- This case holds the worm and wheel that swing a prosthetic thumb about an upright spindle, and it ends the swing.
- Datum: spindle axis on the wrist plate's top face; x along the worm, motor at -x.
- Wheel: 12 mm across, mid-height z=5.1. Worm: 5.8 mm across, axis y=-8.1, z=5.1.
- On the worm's axis: motor face at x=-14.5 with an M8.5×0.5 nose 3.15 mm long; 8 mm bearings from x=-11.35 to -4.65; a 5 mm bush from x=3.6 to 5.1.
- Spindle bush: 12.55 mm, pressed in from below, flange against z=0. The spindle's top runs in a second bush, in the chassis above, from z=21.25 to 25.25.
- Spindle lid: 12.3 mm, with a lug 3 mm wide reaching radius 8, z=8.75 to 10. It must stop at 24° and 116° from x.
- Wrist plate: M2 screws from below at (-8.7,1.9), (-6,-13.4); 2 mm dowels, 3 mm proud, at (-10,-1.8), (-1.5,-12.9).
- The thumb's bracket sweeps above z=10.4.
- Worm thrust: up to 625 N.
- 200 per year, greased.

The worm must stay 8.1 mm from the wheel's axis under 625 N of thrust, so the worm and the spindle's lower bush sit in one block, milled from 7075 aluminium and anodised. That bush is close under the wheel and takes about four fifths of the thrust; the upper bush, in the chassis, takes the rest.

The block is 10.2 mm high, which puts the gears at mid-height and stays just under the sweeping bracket. That leaves 0.85 mm of metal above and below the motor's thread. The worm's bore steps down from the motor end, from 8.5 to 8, 6.2 and 5 mm, so every seat can be cut from one side and lies on one line. Thrust toward the motor ends in its thread, and thrust the other way in the 5 mm bush's seat, both inside the same block.

A 12.5 mm bore runs right through for the wheel. It takes the bush by a press fit from below and the spindle's lid from above. The ring round it is about 2 mm thick.

A notch 1.6 mm deep in the top face gives the lug its 92 degrees, and its ends are the stops. Its floor is 0.15 mm under the lug. The dowels fix the position and the screws only clamp.

The part in OpenSCAD (millimetres):

```openscad
// Rotator mount. The case of the rotator's worm and wheel; the ends of its notch stop the thumb's swing.

$fn = 96;
eps = 0.01;

PITCH = 0.4;  // ISO coarse thread, M2
PIN_SLIP = 2.03;
TAIL_END = -14.5;
MODULE = 0.4;
WHEEL_TEETH = 28;
WORM_PITCH_D = 5;
CENTRES = (MODULE * WHEEL_TEETH + WORM_PITCH_D) / 2;
NOSE_BUSH = [2, 5, 1.5];
FRONT_AT = 3.6;
THRUST_AT = -4.65;
REAR_BEARING = [3, 8, 3];
WORM_ROOM_D = 6.2;
WHEEL_ROOM_D = 12.5;
NOSE_D = 8.5;
NOSE_TAP = 3.9;
BUSH_SEAT = 5.1;
ROTATOR_TURN = -12;
THUMB_TURN = 14;
THUMB_SWING = 88;
SWING_LUG = [3, 8];  // on the spindle's lid, wide and long; it runs in a notch of the mount
SWING_OVERRUN = 2;
MOUNT_R = 8.3;
MOUNT_HIGH = 10.2;
MOUNT_NOTCH = 8.6;
MOUNT_TAP = 3.6;
MOUNT = [[TAIL_END, -3], [TAIL_END, -13.2], [-7.5, -15.4], [0, -14.8], [6.8, -10.8], [6.8, -4], [-7, 4.4], [-10.3, 3.2]];  // x along the worm
MOUNT_SCREWS = [[-8.7, 1.9], [-6, -13.4]];
MOUNT_DOWELS = [[-10, -1.8], [-1.5, -12.9]];
DOWEL_DEEP = 3.6;

function polar(r, angle) = r * [cos(angle), sin(angle)];

// A flat-bottomed hole up from z = 0, open below.
module bore(d, depth) {
    translate([0, 0, -eps])
        cylinder(d = d, h = depth + eps);
}

function drill_depth(depth) = depth + 1.5 * PITCH + 0.1;

module tapped(d, depth) {
    bore(d, depth);
    bore(d - PITCH, drill_depth(depth));
}

// Diameter and far end of each step of the worm's bore: motor thread, both bearings, worm, nose bush, relief.
worm_bores = [
    [NOSE_D, TAIL_END + NOSE_TAP],
    [REAR_BEARING[1], THRUST_AT + 1.1],
    [WORM_ROOM_D, FRONT_AT],
    [NOSE_BUSH[1], FRONT_AT + NOSE_BUSH[2]],
    [3.8, FRONT_AT + NOSE_BUSH[2] + 0.3]
];

low = THUMB_TURN - ROTATOR_TURN - SWING_OVERRUN;
high = THUMB_TURN - ROTATOR_TURN + THUMB_SWING + SWING_OVERRUN;

module mount() {
    difference() {
        linear_extrude(MOUNT_HIGH) {
            polygon(MOUNT);
            circle(MOUNT_R);
        }

        translate([0, 0, -eps])
            cylinder(d = WHEEL_ROOM_D, h = MOUNT_HIGH + 2 * eps);

        translate([0, 0, MOUNT_NOTCH])
            linear_extrude(MOUNT_HIGH)
                offset(r = SWING_LUG[0] / 2)
                    polygon([[0, 0], polar(15, low), polar(15, high)]);

        translate([TAIL_END, -CENTRES, BUSH_SEAT])
            rotate([0, 90, 0])
                for (step = worm_bores)
                    bore(step[0], step[1] - TAIL_END);

        for (at = MOUNT_SCREWS)
            translate(at)
                tapped(2, MOUNT_TAP);

        for (at = MOUNT_DOWELS)
            translate(at)
                bore(PIN_SLIP, DOWEL_DEEP);
    }
}

mount();
```
